- Top length of the cable column in a serving robot. It leads five thin cables forward to a screen and gives hands access to them. One a year.
- Datum: column axis on the top tray's surface; y to the rear, z up.
- The 3 mm tray has 5.5 mm holes at (±30, ±30). The cables come up between them through a central opening, 40 mm across and 80 mm along y; its rubber edging covers 44 × 84 mm and stands 1 mm above the tray. M5 threads wait below those at (30, 30) and (-30, -30). Spilt drinks must stay out.
- The column below is 108 mm in diameter.
- A bridge rests on top at z 209, with M5 screws at (30, -30) and (-30, 30).
- The screen's housing has a 46 mm socket. Its floor is 240 mm ahead at z 161.5, and its axis rises forward at 10 degrees. The housing slides on with a camera lead already plugged in from below.
- A button box, flange 82 mm wide, is screwed on behind at y 56, from z 128 up, with M4 at (±34, 182). Two upright ribs on it, 45.4 mm over their outsides and from z 131.3 to 193.7, reach 3 mm forward of y 56 to locate it, and its wires come from the column between them.
- The screen has its own supports.

A tube with a slanting branch, a hatch and an inner hook is one piece only if it is printed. Powder-printed PA12 needs no supports under the branch.

The tube is 108 mm across with a 3 mm wall. Two screws go down one diagonal of its foot. On the other, small cones drop into the tray's free holes and centre it. A groove in the foot holds an O-ring of 95 × 3 mm against the tray. On top, M5 inserts take the bridge.

The neck is 44 mm outside and 38 mm inside, so it enters the socket with 1 mm of play all round and carries only cables. A 10 mm slot along its underside is open at the mouth, and the plugged camera lead slides in as the housing goes on.

Behind, a flat seat carries the button box, which closes a hatch 46 mm wide and 63 mm high. Through it the cables are dropped down the column and tied to a small saddle inside the wall.

The model, in CadQuery:

```python
"""Column head."""

import math
import cadquery as cq

WALL = 3
TRAY_T = 3
FIRST_TRAY, PITCH = 294, 245
LEVELS = [FIRST_TRAY + k * PITCH for k in range(3)]
LUG_T = 8
COLUMN_D, COLUMN_SCREW, FLUTE_W = 108, 30, 3
SEAL_BORE, SEAL_CORD, SEAL_GROOVE = 95, 3, (3.9, 2.3)  # an O-ring under each length of column keeps spills out of it
SADDLE_W, SADDLE_Y, SADDLE_Z = 12, (44.5, 47.5), 90  # the head's cables hang from it
BRIDGE_Z = 993
CROWN_H = BRIDGE_Z - LEVELS[2]
HEAD = cq.Location((0, -278, 866), (1, 0, 0), -10)
VESA_Z = 85
HOUSING_T = 24
PAD_T = 5
NECK_D = 44
NECK_SLOT_W = 10
NECK_SLOT_Y = 92
POD_W = 52
POD_Y = (56, 116)
POD_Z = 128
POD_FLANGE_W = 82
POD_SCREW = (34, 182)
HATCH_TOP = 194
CLEAR = {3: 3.4, 4: 4.5, 5: 5.5, 6: 6.6}
INSERT_L = {4: 8, 5: 10, 6: 12}
BACK = cq.Location((0, 0, 0), (1, 0, 0), -90)  # turns z to the rear
FAR = 600


def both(spot):
    """A spot on the right, and its twin on the left."""
    return [spot, (-spot[0], spot[1])]


COLUMN_LOW = [(COLUMN_SCREW, COLUMN_SCREW), (-COLUMN_SCREW, -COLUMN_SCREW)]
COLUMN_HIGH = [(COLUMN_SCREW, -COLUMN_SCREW), (-COLUMN_SCREW, COLUMN_SCREW)]
HEAD_ON_TRAY = cq.Location((0, 0, -LEVELS[2])) * HEAD
POD_FIXINGS = [cq.Location((x, POD_Y[0], z)) * BACK for x, z in both(POD_SCREW)]


def zone(x=(-FAR, FAR), y=(-FAR, FAR), z=(-FAR, FAR)):
    return (
        cq.Workplane()
        .box(x[1] - x[0], y[1] - y[0], z[1] - z[0], centered=False)
        .translate((x[0], y[0], z[0]))
    )


def insert_holes(body, d, *places):
    """Holes for heat-set inserts, each down the -z of its place, with a lead-in."""
    r, depth = (d + 1) / 2, INSERT_L[d] + 2
    hole = (
        cq.Workplane("XZ")
        .polyline([(0, 0), (r + 0.4, 0), (r, -0.4), (r, -depth), (0, -depth)])
        .close()
        .revolve(360, (0, 0, 0), (0, 1, 0))
    )
    for place in places:
        body = body.cut(hole.val().moved(place))
    return body


def sleeve(d, bore, length):
    return cq.Workplane().circle(d / 2).circle(bore / 2).extrude(length)


def column_lugs(body, spots, z0, z1):
    """Bosses inside the column, each webbed to its wall."""
    for x, y in spots:
        r = math.hypot(x, y)
        web = COLUMN_D / 2 - r - 2
        lug = (
            cq.Workplane(origin=(r, 0, z0))
            .moveTo(web, -7)
            .lineTo(0, -7)
            .threePointArc((-7, 0), (0, 7))
            .lineTo(web, 7)
            .close()
            .extrude(z1 - z0)
        )
        body = body.union(lug.rotate((0, 0, 0), (0, 0, 1), math.degrees(math.atan2(y, x))))
    return body


def column(height):
    """Screws go down one diagonal and inserts wait on the other, so the next length stands a quarter turn on."""
    flutes = (
        cq.Workplane()
        .polarArray(COLUMN_D / 2 + FLUTE_W / 2 - 1, 45, 360, 4)
        .circle(FLUTE_W / 2)
        .extrude(height)
    )
    body = sleeve(COLUMN_D, COLUMN_D - 2 * WALL, height).cut(flutes)
    body = column_lugs(body, COLUMN_LOW + COLUMN_HIGH, 0, LUG_T)
    groove = SEAL_BORE + SEAL_CORD
    body = body.union(sleeve(COLUMN_D - WALL, groove - SEAL_GROOVE[0] - WALL, PAD_T))
    body = body.cut(sleeve(groove + SEAL_GROOVE[0], groove - SEAL_GROOVE[0], SEAL_GROOVE[1]))
    body = column_lugs(body, COLUMN_HIGH, height - 14, height)
    body = body.cut(cq.Workplane().pushPoints(COLUMN_LOW).circle(CLEAR[5] / 2).extrude(LUG_T))
    for x, y in COLUMN_HIGH:
        body = body.union(
            cq.Solid.makeCone(2.5, 2.1, TRAY_T - 0.5, cq.Vector(x, y, 0), cq.Vector(0, 0, -1))
        )
    return insert_holes(body, 5, *[cq.Location((x, y, height)) for x, y in COLUMN_HIGH])


neck = cq.Plane(HEAD_ON_TRAY * cq.Location((0, HOUSING_T + 1, VESA_Z)) * BACK)
saddle = zone(
    (-SADDLE_W / 2, SADDLE_W / 2), (SADDLE_Y[0], COLUMN_D / 2 - 2), (SADDLE_Z - 8, SADDLE_Z + 8)
).cut(zone(y=(SADDLE_Y[1], FAR), z=(SADDLE_Z - 3, SADDLE_Z + 3)))
# the slot for the camera's lead
slot = (
    cq.Workplane(cq.Plane(HEAD_ON_TRAY * cq.Location((0, HOUSING_T, VESA_Z))))
    .slot2D(2 * (NECK_SLOT_Y - HOUSING_T), NECK_SLOT_W, 90)
    .extrude(-NECK_D)
)

p = (
    cq.Workplane(neck)  # duct to the screen
    .circle(NECK_D / 2)
    .extrude(-neck.origin.y)
    .union(zone((-POD_FLANGE_W / 2, POD_FLANGE_W / 2), (0, POD_Y[0]), (POD_Z, CROWN_H)))  # seat of the pod
    .cut(cq.Workplane().circle(COLUMN_D / 2 - 1.5).extrude(CROWN_H))
    .union(column(CROWN_H))
    .union(saddle)
    .cut(cq.Workplane(neck).circle(NECK_D / 2 - WALL).extrude(-neck.origin.y))
    .cut(slot)
    .cut(zone((WALL - POD_W / 2, POD_W / 2 - WALL), (SADDLE_Y[0], FAR), (POD_Z + WALL, HATCH_TOP)))
)

result = insert_holes(p, 4, *POD_FIXINGS)
```
